- The overhung crankshaft of a tissue grinder needs a housing for its two ball bearings.
- Datum: shaft axis, 63 mm above the steel bed; distances run back from the connecting rod's middle.
- Bearings: 6203, 40 mm outside, 12 mm wide, middles at 41 and 82 mm. Both are already on the shaft, which goes in from the front. The load on them turns and reverses, so the outer rings mustn't creep.
- Rod force: up to 1,400 N up and down at 0 mm, 2,100 times a minute, for 800 hours.
- M8 × 25 screws come up through the 10 mm bed, ±15 mm from the axis, at 42 and 79 mm.
- The crank's web ends at 28 mm and the belt pulley begins at 94 mm. Other parts stand 27 mm to the side, but on one side the rim of a rubber bush, 3 mm high on the bed, reaches in to 25 mm, at 82 mm.
- It may run 30 °C warmer than the room.
- 300 a year.

With the rod ahead of both bearings, the front one takes 1,400 × 82 / 41 = 2,800 N. The block is milled from solid 6061 aluminium, 63 mm long, 50 mm wide and 90 mm high, which fills the room between crank, pulley and neighbours. It just touches the bush's rubber rim, which gives.

- **One bore for both bearings.** It is cut from the front in one set-up, so the seats are in line. A 4 mm lip stops the rear bearing, and a circlip groove holds the front one.
- **Bore, 39.98 mm.** In the middle of the tolerances the rings sit 0.015 mm tight. At 30 °C warmer, aluminium outgrows steel by 40 × 0.000011 × 30 = 0.013 mm, which leaves 0.002 mm. But an N7 bore may measure 39.992 mm and a ring 39.989 mm: that pair is 0.003 mm loose cold and 0.016 mm loose warm, and would creep if fitted dry. So both outer rings are set in bearing retaining compound, which fills that gap and holds them. It is spread on the rings, and the block is warmed to take them. Warmth also sets the compound fast, so the shaft goes home in one push, and what is squeezed out is wiped off before the circlip goes in.
- **Side walls, 5 mm.** Over the front bearing's width they carry 2,800 / (2 × 5 × 12) = 23 MPa.
- **Four M8 threads, 20 mm deep.** An upward pull tips the block about its rear edge and loads each front screw with about 1,200 N. 15 mm of thread in aluminium holds that.

CAD program (CadQuery, mm):

```python
"""Bearing block. z runs back along the shaft's axis from the rod's middle, and x points up."""

import cadquery as cq

AXLE_H = 63
M8_DEPTH = 20
BLOCK = (29, 92)
MAINS = (35, 76)
BLOCK_W = 50
BLOCK_TOP = 27
MAIN_W = 12
MAIN_LIP = 35
MAIN_BORE, CLIP_GROOVE, LEAD_IN = 39.98, (42.5, 1.85), 0.5  # N7, the block is warmed to take its bearings, set in retaining compound; DIN 472, 40
BLOCK_SCREWS = [(y, z) for y in (-15, 15) for z in (42, 79)]


def bore(d, z0, z1):
    """A cylinder on the main axis, from z0 to z1."""
    return cq.Workplane("XY", origin=(0, 0, z0)).circle(d / 2).extrude(z1 - z0)


groove_d, groove_w = CLIP_GROOVE
screws = (
    cq.Workplane("YZ", origin=(-AXLE_H, 0, 0))
    .pushPoints(BLOCK_SCREWS)
    .circle(8 / 2)
    .extrude(M8_DEPTH)
)

result = (
    cq.Workplane("XY", origin=(-AXLE_H, 0, BLOCK[0]))
    .box(AXLE_H + BLOCK_TOP, BLOCK_W, BLOCK[1] - BLOCK[0], centered=(False, True, False))
    .cut(bore(MAIN_BORE, BLOCK[0], MAINS[1] + MAIN_W))
    .cut(bore(MAIN_LIP, *BLOCK))
    .faces("<Z")
    .edges("%CIRCLE")
    .chamfer(LEAD_IN)
    .cut(bore(groove_d, MAINS[0] - groove_w, MAINS[0]))
    .cut(screws)
)
```
